The driver of a rice transplanter walks on a plastic deck skin 4 mm thick. Ahead of the footwell the skin spans two cross bars and needs support between them. Design that support.

Datum: the rear face of the front bar. The rear bar's front face is 380 mm behind it. Both bars are 30 mm square mild-steel tube with a 2 mm wall, at the same height, and the skin lies on their tops. The supports stand 340 and 440 mm from the machine's centreline on both sides, and at 540 mm on one side. At 340 mm a frame rail lies directly under, level with the bars' undersides.

One foot may put 900 N on a single support, anywhere along it. Mud and water reach it every day. We need 1,500 a year, five for each machine.

The support has to fill 380 mm between two bars, flush with their tops, and can't hang below them where the frame rail passes. That limits the depth to 30 mm.

I use the bars' own stock, 30 x 30 x 2 mm square tube in S235, sawn square to 380 mm. It adds no new section to the store, and it welds to the mild-steel bars at both ends. The bars' walls then cover the open ends.

The worst step is 900 N at mid-length. Taken as simply supported, the bending moment is 900 x 380 / 4 = 85.5 N m. The section modulus is about 1,815 mm³, so the stress is 47 MPa against a yield of 235. Sag is under 0.2 mm. A thinner wall would also carry the load, but would be a second stock size and harder to weld.

The skin only rests on it, so it has no holes. Paint after welding keeps off the wet.

The part in FreeCAD (millimetres):

```python
"""Joist 380."""

import FreeCAD as App
import Part
from FreeCAD import Vector

LIGHT = (30, 30, 2)


def rounded_bar(w, h, radius, length):
    """Solid bar along z from 0, centred on the axis, with rounded long edges."""
    bar = Part.makeBox(w, h, length, Vector(-w / 2, -h / 2, 0))
    long_edges = [e for e in bar.Edges if e.BoundBox.ZLength > length / 2]
    return bar.makeFillet(radius, long_edges)


def box_tube(w, h, wall, length):
    """Hollow section along z from 0."""
    outer = rounded_bar(w, h, 2 * wall, length)
    inner = rounded_bar(w - 2 * wall, h - 2 * wall, wall, length)
    return outer.cut(inner)


def make_joist(length):
    return box_tube(*LIGHT, length)


result = make_joist(380)
Part.show(result)
```
